Hold down the release battery inside the dry pressure case of a seabed seismometer. The pack weighs 0.56 kg and measures 52 x 52 x 102 mm; it lies on the flat end cap with its middle 72 mm from the case's axis and its length square to that radius. Round it lies a 6 mm plastic tray, with a screw hole for M4 at 66 mm to either side of the pack's middle, along its length. Over the pack goes a foam cushion 10 mm thick, which should be squeezed to 7 mm. The tube that slides down over all this has a bore of 117 mm radius beside the tray, and of 114 mm higher up. Expect 2 g on the crane and a bump on the sea floor; the battery is changed once a year, and six sets are built in that time.

At 2 g the pack pulls with only 11 N, so a bent strip is enough. It is laser cut from 1.5 mm 5052-H32 sheet, which bends to a 1.5 mm inside radius without cracking, and folded on the brake, feet first.

The strap runs over the pack lengthwise. Its legs stand 103 mm apart, 0.5 mm clear of each end, and its top lies 53 mm above the tray: the 46 mm of pack that stand out of the tray, plus 7 mm of squeezed foam. The foam takes up the scatter in the pack's height and keeps it from rattling.

The feet reach 73 mm to each side, with 4.5 mm holes at 66 mm. The strap is 25 mm wide, so the feet's outer corners lie at 112 mm radius, 5 mm inside the tube. Two screws free the battery.

CAD program (CadQuery, mm):

```python
"""Battery strap."""

import cadquery as cq

RELEASE_PACK = (52, 102)
STRAP_W = 25
STRAP_T = 1.5
STRAP_FOOT = 73
STRAP_SCREW_Y = 66
PAD_SQUEEZED = 7
TRAY_T = 6
CLEAR = {2.5: 2.9, 3: 3.4, 4: 4.5, 5: 5.5, 6: 6.6, 8: 9, 12: 13, 16: 17, 18: 20}
STRAP_H, STRAP_SPAN = RELEASE_PACK[0] + PAD_SQUEEZED - TRAY_T, RELEASE_PACK[1] + 1

inner, outer = STRAP_SPAN / 2, STRAP_SPAN / 2 + STRAP_T
top = STRAP_H + STRAP_T

strap = (
    cq.Workplane("YZ")
    .polyline([
        (-STRAP_FOOT, 0), (-inner, 0), (-inner, STRAP_H), (inner, STRAP_H), (inner, 0), (STRAP_FOOT, 0),
        (STRAP_FOOT, STRAP_T), (outer, STRAP_T), (outer, top), (-outer, top), (-outer, STRAP_T), (-STRAP_FOOT, STRAP_T),
    ])
    .close()
    .extrude(STRAP_W / 2, both=True)
)

# inside of the four bends, then the outside
strap = (
    strap.edges("|X")
    .filter(lambda e: abs(e.Center().y) < STRAP_SCREW_Y and STRAP_T / 2 < e.Center().z < top - STRAP_T / 2)
    .fillet(STRAP_T)
)
strap = (
    strap.edges("|X")
    .filter(lambda e: abs(e.Center().y) < STRAP_SCREW_Y and not STRAP_T / 2 < e.Center().z < top - STRAP_T / 2)
    .fillet(2 * STRAP_T)
)

screws = (
    cq.Workplane("XY")
    .pushPoints([(0, -STRAP_SCREW_Y), (0, STRAP_SCREW_Y)])
    .circle(CLEAR[4] / 2)
    .extrude(STRAP_T)
)

result = strap.cut(screws)
```
